If a rope goes slack, it must not jump off its pulley. A robot's arm has two such pulleys, and one design should cover both.

All sizes are from the pulley's centre, and from the end face of its fixed axle:
- The pulley has a rim radius of 19 mm, is 6 mm wide and begins 0.2 mm below the end face.
- The rope is 1.5 mm thick.
- An M5 screw in the end of the axle is free to hold the part.
- 10.7 mm below the end face lies a fixed block, 20 mm across, with its straight sides at 10 mm from the centre.
- With 90 degrees square to those sides, the rope crosses a circle of 21 mm radius at about 95 and 325 degrees on the first pulley. On the second, with the part turned half round, it crosses at 215 and 325.
- The moving ear that the rope pulls comes from the 270 degree side. Its nearest edge stops 10 mm short of the centre and 20 mm beside it, toward 0 degrees on the first pulley and toward 180 on the second.
- The part must not turn with the pulley.

Two are needed a year.

Nothing pulls on this part until a rope goes slack, so printed PETG will do, laid on its back so that the wall grows upward.

It is a hood: a 2 mm disc under the screw's head and a 2 mm wall round the rim. The wall stands 0.7 mm from the rim, less than half the rope's thickness, so the rope can't get between them.

The rope needs ways in and out. The wall has a window from 75 to 105 degrees for the first pulley and is open from 195 to 345 degrees, which serves the other three crossings. The disc is cut off straight at 9 mm on that side, 1 mm clear of the ear.

Over half of its length the wall ends just past the pulley. Only beyond 10.3 mm from the centre does it run on, as two toes that reach 3 mm down beside the block. With 0.3 mm of play there, the hood can't turn.

The part in CadQuery (millimetres):

```python
"""Rope keeper. A hood over a pulley, with a window for the rope; its toes stand beside the fixed block, so that it cannot turn.

z = 0 is the disc's outer face, 2 mm above the axle's end face; z runs down toward the block."""

import cadquery as cq
from math import cos, radians, sin

CLEAR = {2: 2.4, 3: 3.4, 4: 4.5, 5: 5.5, 6: 6.6, 8: 8.5, 10: 10.5}
KEEPER_GAP, KEEPER_T = 0.7, 2  # the wall stands nearer to the rim than the rope is thick
PAD_L = 20
PULLEY_RIM = 19
PULLEY_W = 6
PULLEY_PLAY = 0.2
AXLE_COLLAR = 4.3
PULLEY_END = AXLE_COLLAR + PULLEY_W + 2 * PULLEY_PLAY


def polar(r, angle):
    return r * cos(radians(angle)), r * sin(radians(angle))


def wedge(radius, first, last, height):
    """Covers a circle of that radius between two angles."""
    points = [(0, 0), *[polar(2 * radius, a) for a in (first, (first + last) / 2, last)]]
    return cq.Workplane("XY").polyline(points).close().extrude(height)


inside, outside, high = PULLEY_RIM + KEEPER_GAP, PULLEY_RIM + KEEPER_GAP + KEEPER_T, KEEPER_T + PULLEY_END

wall = (
    cq.Workplane("XY")
    .circle(outside)
    .circle(inside)
    .extrude(high + 3)
    .cut(wedge(outside, 75, 105, high + 3))
    .cut(wedge(outside, 195, 345, high + 3))
)

result = (
    cq.Workplane("XY")
    .circle(outside)
    .circle(CLEAR[5] / 2)
    .extrude(KEEPER_T)
    .union(wall)
    .cut(
        cq.Workplane("XY")
        .box(4 * outside, 2 * outside, high, centered=(True, False, False))
        .translate((0, PAD_L / 2 + 0.3 - 2 * outside, high - AXLE_COLLAR))
    )
    .cut(
        cq.Workplane("XY", origin=(0, -9 - outside, -1))
        .box(4 * outside, outside, high + 5, centered=(True, False, False))
    )
)
```
